People near a robot must see from every side whether it is live, so a lit band runs round the tool end. This piece is its window. It sits between two metal faces 8 mm apart and 76 mm across, round four metal lugs whose outside is 70 mm. A soft gasket on each side takes 1.2 mm when squeezed. The lamps are on a board inside, and shine out between the lugs. The lugs carry the tool's load, so the window feels only the gaskets, knocks and coolant spray. Volume: 600 a year.

The window must pass light, hide single lamps and survive knocks. Blue-tinted opal polycarbonate does all three: the opal blurs the lamps, and the plastic is tough. In front of each lug, 24 mm wide, the band stays dim, since light would have to creep 12 mm sideways through a 2.9 mm wall. But from any side at least one whole gap between the lugs shows.

At 600 a year a mould isn't worth buying for a plain ring, so it is turned from tube. Turning leaves stress in the plastic, and coolant can then craze it, so the ring is annealed after turning, for two hours at 120 °C, and cooled slowly. Coolants with amines attack polycarbonate even so: a ring is still to be soaked in the user's coolant before the arm works in its spray. It is 76 mm outside, level with its neighbours, and 70.2 mm inside, which leaves 0.1 mm a side round the lugs. That makes a wall of 2.9 mm.

Its length is what the gaskets leave: 8 − 2 × 1.2 = 5.6 mm. The ring never touches metal endwise, so tightening the tool's screws can't crack it. The edges on one end are broken by 0.3 mm.

CAD program (FreeCAD, mm):

```python
"""Light ring, where it sits in the arm: the two metal faces are at z = -10.5 and z = -18.5, and the tool lies toward -z."""

import FreeCAD as App
import Part
from FreeCAD import Vector

EDGE = 0.3
SMALL_R = 38
LIGHT_Z = -10.5
LIGHT_WIDTH = 8
TOOL_BACK = LIGHT_Z - LIGHT_WIDTH
LUG_R = 35
LIGHT_GASKET_FITTED = 1.2

front, back = TOOL_BACK + LIGHT_GASKET_FITTED, LIGHT_Z - LIGHT_GASKET_FITTED

# Opal polycarbonate, turned from tube, then annealed for two hours at 120 C and cooled slowly, so that coolant doesn't craze it
base = Vector(0, 0, front)
part = Part.makeCylinder(SMALL_R, back - front, base).cut(Part.makeCylinder(LUG_R + 0.1, back - front, base))
back_edges = [e for e in part.Edges if abs(e.CenterOfMass.z - back) < 0.01]
part = part.makeChamfer(EDGE, back_edges)

result = part
Part.show(result)
```
